This plate is the base of a fanless 100 W cabinet heater and passes heat to the panel behind it. Measure x from the centreline and y rearwards from the front row of panel screws.

- Panel: four M6 screws, rows at y 0 and 127, 68 mm across; some panels have 55 to 80 mm.
- Finned body, 100 mm wide, y 14.5 to 119.5: drawn down by four M3 countersunk screws (ISO 7046) from the underside at x ±32.4, y 21 and 113.
- Terminal block: screwed to a clinch standoff, 4.2 mm shank, at y 0.5. A groove 4.5 wide and 3.3 deep runs under the block from the standoff to its rear face at y 10. The block must not turn.
- M4 clinch earth stud at y 127.

Nothing may stand below the underside. Metal may reach 240 °C. Limits: 160 × 115 mm, 100 g. We need 30,000 a year.

At 30,000 a year one stamping die pays, so every feature is a hole, a countersink or a half-shear. The plate is 2 mm aluminium 5052-H32, 145 × 100 mm, about 75 g. The same plate in steel would weigh about 220 g. Left bare, it also gives the earth stud a conducting face.

The panel slots are 21 × 6.5 mm and run crosswise, so M6 screws fit from 53.5 to 82.5 mm apart.

The body screws pass 3.4 mm holes with 6.3 mm countersinks. These are 1.45 mm deep, so the heads lie flush and 0.55 mm of straight hole remains.

To stop the block turning, a 4.2 mm peg is half-sheared 1 mm upwards at y 8.8, 8.3 mm behind the standoff. It fits the block's groove with 0.3 mm play and leaves a recess below, not a bump. The narrowest web, between peg and standoff hole, is 4.1 mm, twice the thickness.

The part in build123d (millimetres):

```python
"""Mounting plate. The origin is at its centre, on the underside; the front row of panel screws lies at y -62.5."""

from build123d import *

PLATE_W, PLATE_L, PLATE_T = 100, 145, 2
FIX_X, FIX_Y = 68, 127  # slot centres, for four M6 panel screws
SLOT_L, SLOT_W = 21, 6.5  # clearance for M6 (ISO 273: 6.4 to 6.6)
FRONT = -PLATE_L / 2
SLOT_ROW = FRONT + 10
BODY_L = 105
BODY_Y = FRONT + 24.5 + BODY_L / 2
FIN_PITCH = 10.8
M3_CLEAR = 3.4
SCREW_X, SCREW_Y = 3 * FIN_PITCH, BODY_L / 2 - 6.5
SCREWS = [(sx * SCREW_X, sy * SCREW_Y) for sy in (-1, 1) for sx in (-1, 1)]
CSK_D = 6.3
CLINCH_HOLE = 4.2
BLOCK_L = 19
BLOCK_Y = FRONT + BLOCK_L / 2 + 1
PEG_Y, PEG_H = BLOCK_Y + 8.3, 1  # half-sheared from the plate
M4 = 4
EARTH_Y = SLOT_ROW + FIX_Y
SLOTS = [(sx * FIX_X / 2, y) for y in (SLOT_ROW, SLOT_ROW + FIX_Y) for sx in (-1, 1)]
PLATE_SCREWS = [(x, BODY_Y + y) for x, y in SCREWS]
PLATE_HOLES = [(CLINCH_HOLE, (0, BLOCK_Y)), (M4, (0, EARTH_Y))]
FROM_BELOW = Rot(180, 0, 0)
STANDING = Align.CENTER, Align.CENTER, Align.MIN

with BuildPart() as plate:
    with BuildSketch():
        Rectangle(PLATE_W, PLATE_L)
        with Locations(SLOTS):
            SlotOverall(SLOT_L, SLOT_W, mode=Mode.SUBTRACT)
        for d, at in PLATE_HOLES:
            with Locations(at):
                Circle(d / 2, mode=Mode.SUBTRACT)
    extrude(amount=PLATE_T)
    with Locations([Pos(x, y) * FROM_BELOW for x, y in PLATE_SCREWS]):
        CounterSinkHole(M3_CLEAR / 2, CSK_D / 2, counter_sink_angle=90)
    with Locations((0, PEG_Y)):
        Cylinder(CLINCH_HOLE / 2, PLATE_T + PEG_H, align=STANDING)
        Cylinder(CLINCH_HOLE / 2, PEG_H, align=STANDING, mode=Mode.SUBTRACT)

result = plate.part
```
